- Stiffens the front wall of a welded sheet-steel box that hangs from a table.
- Datum: box centre, rear face of the front wall, table surface.
- The front wall is 1.2 mm sheet. A 68 mm wide hanger is welded to its front face, from 4 to 234 mm below the surface.
- The side walls' flanges lie on the wall's rear face from 114 mm outward on each side.
- Load: the hanger pushes the wall at right angles with up to 180 N, about 140 mm below the surface.
- Above, a sloping sheet has its underside 120 mm down at the wall and 133 mm down 22 mm behind it.
- Below, an earth stud needs everything under 168 mm kept free.
- Dry indoor use; 2,000 a year.

The wall alone is too limp for a push at right angles, so it needs depth behind it. I bend an angle from the same 1.2 mm DC01 as the wall, so the two spot-weld evenly, and it is powder coated with the box. Both legs are 22 mm.

The push enters as 90 N at each edge of the hanger, 79 mm from the rail's ends: 7.1 N m. The angle's section modulus is about 150 mm³, which gives 47 MPa without counting the wall. Legs of 10 mm would see about 240 MPa, too much for this steel.

The top lies 138 mm down, which leaves 4.5 mm under the sloping sheet at the rear edge. The bottom lies 160 mm down, clear of the stud. At 226 mm long, it stops 1 mm short of each side flange, so it lies flat on the wall.

CAD program (CadQuery, mm):

```python
"""Cross rail. It takes the hanger's push to the side walls.
x = 0 is the box centre and z = 0 the table surface, but y = 0 lies 18.2 in front of the front wall's rear face."""

import cadquery as cq

SHEET = 1.2
BOX_HALF = 128
FRONT = 17
FLANGE = 14
RAIL = (-138, 22)

(top, leg), y = RAIL, FRONT + SHEET
half = BOX_HALF - FLANGE - 1
bend = 2 * SHEET  # outer radius

rail = (
    cq.Workplane("YZ", origin=(-half, 0, 0))
    .moveTo(y, top - leg)
    .lineTo(y, top - bend)
    .tangentArcPoint((bend, bend))
    .lineTo(y + leg, top)
    .lineTo(y + leg, top - SHEET)
    .lineTo(y + bend, top - SHEET)
    .tangentArcPoint((-SHEET, -SHEET))
    .lineTo(y + SHEET, top - leg)
    .close()
    .extrude(2 * half)
)

result = rail
```
